- Tells a camera crane's carriage, moving at up to 2 m/s, that the track is ending.
- Distances are from the track's end (x), its centreline (y) and a milled seat (z = 0).
- The seat runs from y = 327.5 to a 7 mm high shoulder at y = 359.5. It has M8 threads at y = 350.5, every 125 mm from x = 62.5.
- An inductive M12 sensor passes on y = 312, its face at z = 22, with a 2 mm working gap. Two more on y = 294 and y = 330 must not respond.
- The sensor is at x = 550 when the buffers touch and at x = 250 when they are spent. It must switch some 25 mm before the first, and stay on to the last.
- Two a year, outdoors at times.

Inductive sensors see steel from further off than aluminium, so this is 2 mm mild steel, laser-cut, folded and zinc-plated.

The section is a Z. Its foot lies against the shoulder, which sets it parallel to the track. A short web lifts a 14 mm lip to z = 20, which leaves the 2 mm gap. The lip spans y = 305 to 319, so it stays 5 mm clear of the neighbouring sensors' 12 mm faces. The foot does pass under the sensor on y = 330, but 20 mm below it, too far to switch it.

Screws at x = 187.5 and 562.5 use existing threads. With 12.5 mm beyond each, the flag is 400 mm long and reaches from x = 575 to 175: on 25 mm before the buffers, and still on 75 mm past their stroke.

The model, in OpenSCAD:

```openscad
// Limit flag. Here x = 0 is its middle, 375 mm from the track's end, and +x points to that end; y and z are as in the brief.

$fn = 96;

CLEAR_8 = 9;
GAUGE = 800;
RACK_SHOULDER = 40.5;
RACK_HOLE_Y = 9;
RACK_Y = GAUGE / 2 - RACK_SHOULDER;
line = 312;
screws = 375;
FLAG_T = 2;
FLAG_W = 14;
FLAG_H = 20;
FLAG_END = 12.5;

radius = FLAG_T;    // inside each fold
web = line + FLAG_W / 2 - FLAG_T;
lip = FLAG_H - FLAG_T;
length = screws + 2 * FLAG_END;
eps = 0.1;

function arc(centre, r, from, to, steps = $fn / 4) =
    [for (i = [0 : steps])
        let (a = from + (to - from) * i / steps)
        centre + r * [cos(a), sin(a)]];

// A Z from its lip to the edge of its foot at the seat's shoulder.
module flag_shape() {
    top_fold = [web - radius, lip - radius];
    foot_fold = [web + FLAG_T + radius, FLAG_T + radius];

    polygon(concat(
        // underside
        [[line - FLAG_W / 2, lip]],
        arc(top_fold, radius, 90, 0),
        arc(foot_fold, radius + FLAG_T, 180, 270),
        [[RACK_Y, 0]],
        // upper side
        [[RACK_Y, FLAG_T]],
        arc(foot_fold, radius, 270, 180),
        arc(top_fold, radius + FLAG_T, 0, 90),
        [[line - FLAG_W / 2, FLAG_H]]
    ));
}

difference() {
    rotate([90, 0, 90])
        linear_extrude(height = length, center = true)
            flag_shape();

    for (s = [-1, 1])
        translate([s * screws / 2, RACK_Y - RACK_HOLE_Y, -eps])
            cylinder(d = CLEAR_8, h = FLAG_T + 2 * eps);
}
```
